Blade that carries current from a removable 18 V pack through the floor of its well in a garden machine. Datum: the floor's upper face, z up.

- The pack stands on the floor and slides down over the blade. Its slot takes a blade 1.2 mm thick, up to 14 mm wide and 20 mm high.
- The floor is plastic, 3 mm thick, with a slot of 6.2 x 1.2 mm.
- Pushing the pack in must not drive the blade through, and pulling it out must not draw the blade along.
- A wire is joined to it below the floor, where 30 mm is free.
- Current: up to 8 A, behind a 10 A fuse.
- Damp air; the pack is changed by hand over several years.
- Three per machine, 180,000 a year.

Everything here but the bevel at the top can lie in one flat outline, so the blade is blanked and pierced from 1.2 mm strip in a single stroke, with no bends. Brass conducts well and stamps cleanly; 5 µm of tin protects it in damp air and takes solder.

Above the floor the blade is 9 mm wide and 18 mm high, with rounded corners. These lead the pack on only across the width, where its slot has 2.5 mm to spare on each side. Across the thickness the slot has nothing to spare, and the pack would catch on a square top edge: at that height the well's rails are 3.27 mm thick in grooves of 4.2 mm, so the pack can stand (4.2 − 3.27) / 2 = 0.47 mm to either side. Both faces are therefore bevelled there, 0.5 mm deep over the top 1.5 mm, which leaves an edge 0.2 mm thick; this is coined in the strip before blanking, and takes one more station in the die. Shoulders 13 mm wide rest on the floor and take the push. Below it, two barbs stand out 0.3 mm beyond the slot on each side. They are forced through the plastic and catch 0.1 mm under the floor, which takes the pull.

The tail tapers to find the slot, and has a 2 mm eye for the wire. That is the narrowest section: about 3.87 × 1.2 = 4.64 mm², so the fuse's full 10 A makes 2.2 A/mm².

The model, in OpenSCAD:

```openscad
// Battery contact, drawn flat: y points up from the floor's upper face, and z runs through the thickness.

$fn = 96;
eps = 0.1;

WALL = 3;  // thickness of the well's floor
CONTACT = 1.2;  // brass strip
TOP = 18;  // the blade's height over the floor
BEVEL = [0.5, 1.5];  // on both faces at the top: its depth and height

WIRE_EYE = [[0, -8.5], 2];  // centre, diameter

function unit(v) = v / norm(v);

// The points of one corner [x, y, radius], between its neighbours
function corner(before, c, after) =
    let (
        p = [c[0], c[1]],
        r = c[2],
        come = unit(p - [before[0], before[1]]),
        go = unit([after[0], after[1]] - p),
        turn = atan2(cross(come, go), come * go),
        side = sign(turn),
        centre = p - come * r * tan(abs(turn) / 2) + side * r * [-come[1], come[0]],
        start = atan2(come[1], come[0]) - side * 90,
        steps = ceil($fn * abs(turn) / 360)
    )
    r == 0 ? [p] : [for (i = [0:steps]) centre + r * [cos(start + turn * i / steps), sin(start + turn * i / steps)]];

module outline(corners) {
    n = len(corners);
    polygon([for (k = [0:n - 1]) each corner(corners[(k + n - 1) % n], corners[k], corners[(k + 1) % n])]);
}

// Its barbs catch under the well's floor.
module battery_contact_outline() {
    right = [
        [2.6, -12, 1],
        [3.4, -WALL - 0.6, 0],
        [3.4, -WALL - 0.1, 0],
        [3.1, -WALL - 0.1, 0],
        [3.1, 0, 0],
        [6.5, 0, 0.6],
        [6.5, 2.5, 0.6],
        [4.5, 2.5, 0.6],
        [4.5, TOP, 2.5]
    ];
    left = [for (i = [len(right) - 1:-1:0]) [-right[i][0], right[i][1], right[i][2]]];
    outline(concat(right, left));
}

// Wedge that bevels the lower face at the top
module bevel() {
    deep = BEVEL[0];
    high = BEVEL[1];
    rotate([90, 0, 90])
        linear_extrude(height = 10, center = true)
            polygon([
                [TOP - high * (1 + eps), -deep * eps],
                [TOP + high * eps, -deep * eps],
                [TOP + high * eps, deep * (1 + eps)]
            ]);
}

difference() {
    linear_extrude(height = CONTACT)
        difference() {
            battery_contact_outline();
            translate(WIRE_EYE[0])
                circle(d = WIRE_EYE[1]);
        }
    // coined before blanking; leads the pack's slot on
    bevel();
    translate([0, 0, CONTACT])
        mirror([0, 0, 1])
            bevel();
}
```
